Two of these levers cross inside an air gripper's body and swing its fingers. Datum: the pivot's axis, with the gripper open; x runs across the gripper toward the finger, y toward the fingertips.

- Pivot: fixed 3 mm hardened pin in a fork 6.2 mm wide.
- Drive: a 3 mm hardened pin on the line x = 9.2 moves from y = 7.3 to 13.9. It pushes each lever with up to 61 N along y. It sits across an 11 mm round stem, slotted 6.2 mm wide for the levers.
- Body: 26 mm round about the same line, ends at y = 3.7. Whatever is wider than the fork must clear body and stem.
- Both levers share the fork's width where they cross.
- Finger: its end, 9 mm wide and 6 mm thick, has an M3 thread and seats at x = 43, y = 13. It must not twist.
- Fingertips must stay put sideways.
- Up to 400 picks an hour over two shifts, greased.
- Yearly need: 400.

Wear at the drive pin settles the material. At the shut end the slot leans 56°, so 61 N becomes 61 / cos 56° = 109 N on its flank. A 3 mm pin on a 2.95 mm wide flank then presses with about 950 MPa. 16MnCr5, milled from flat bar and case-hardened to 58 HRC, takes that; the pivot is honed afterwards and the arm blackened.

Where the levers cross, each is a tongue 2.95 mm thick, so the pair fits the fork. The pivot's eye is 6 mm thick and fills the fork, which keeps the tip from swaying.

The slot points at the pivot and is 3.1 mm wide, with about half a millimetre spare at each end of the pin's path. Outside the body the lever becomes a 10 x 10 mm bar. A keyway 1.5 mm deep stops the finger from twisting, so one M3 screw holds it.

The part in CadQuery (millimetres):

```python
"""Gripper arm."""

import math
import cadquery as cq


def polar(r, angle, about=(0, 0)):
    return about[0] + r * math.cos(math.radians(angle)), about[1] + r * math.sin(math.radians(angle))


BAR, BAR_TOP, BAR_END, BAR_DROOP = 10, 4.5, 53, 8  # the black arms: section, y of the face nearer the pivot, x of the end, and the swing from open at which DRIVE_PIN is given
LEVER_BAR = [(19, BAR_TOP), (BAR_END, BAR_TOP), (BAR_END, BAR_TOP + BAR), (21, BAR_TOP + BAR)]
FINGER = [(38.5, 13), (47.5, 13), (47.5, 52), (39, 68), (36, 68.5), (34.5, 56), (38.5, 48)]  # from the arm's pivot
CLEAR = {2: 2.4, 2.5: 2.9, 3: 3.4, 4: 4.5, 5: 5.5}
SLIP = 0.03
BOND = 0.05

PIN_D, SLOT_PLAY = 3, 0.1  # hardened pins run greased in the case-hardened arms: 109 N on a slot's flank is 950 MPa
TONGUE_T = 2.95
PIVOT, DRIVE_PIN, EYE_R = (9.2, 76.3), 86, 3.2
EYE_HALF = 0.05 + TONGUE_T
FINGER_X = (FINGER[0][0] + FINGER[1][0]) / 2
SLOT_ANGLE = math.degrees(math.atan2(DRIVE_PIN - PIVOT[1], PIVOT[0]))


def lever_outline():
    """The bar, and the tongue that crosses the stem to its pivot on the far side."""
    return (
        cq.Workplane("XY", origin=(0, 0, EYE_HALF - TONGUE_T))
        .polyline([polar(EYE_R, -58), (12.5, BAR_TOP), (BAR_END, BAR_TOP), (BAR_END, BAR_TOP + BAR), (13.5, BAR_TOP + BAR), polar(EYE_R, 129)])
        .close()
        .extrude(TONGUE_T)
        .edges(cq.selectors.NearestToPointSelector((12.5, BAR_TOP, EYE_HALF - TONGUE_T / 2)))
        .fillet(4)
    )


def lever_slot():
    return (
        cq.Workplane("XY")
        .center(*polar(14.2, SLOT_ANGLE - BAR_DROOP))
        .slot2D(2 * (17.2 - 14.2) + PIN_D + SLOT_PLAY, PIN_D + SLOT_PLAY, SLOT_ANGLE - BAR_DROOP)
        .extrude(BAR / 2)
    )


eye = cq.Workplane("XY").circle(EYE_R).extrude(EYE_HALF, both=True)  # the eye fills the fork
bar = cq.Workplane("XY").polyline(LEVER_BAR).close().extrude(BAR / 2, both=True)
key = cq.Workplane("XY").box(FINGER[1][0] - FINGER[0][0] + BOND, 4, BAR).translate((FINGER_X, FINGER[0][1] + 2, 0))  # keys the finger

arm = lever_outline().union(eye).union(bar).cut(key).cut(lever_slot())
arm = (
    arm.copyWorkplane(cq.Workplane("XY", origin=(0, 0, EYE_HALF)))
    .pushPoints([(0, 0)])
    .hole(PIN_D + SLIP)
)
arm = (
    arm.copyWorkplane(cq.Workplane("XZ", origin=(0, BAR_TOP, 0)))
    .pushPoints([(FINGER_X, 0)])
    .cboreHole(CLEAR[3], 6, 3.5)
)

result = arm
```
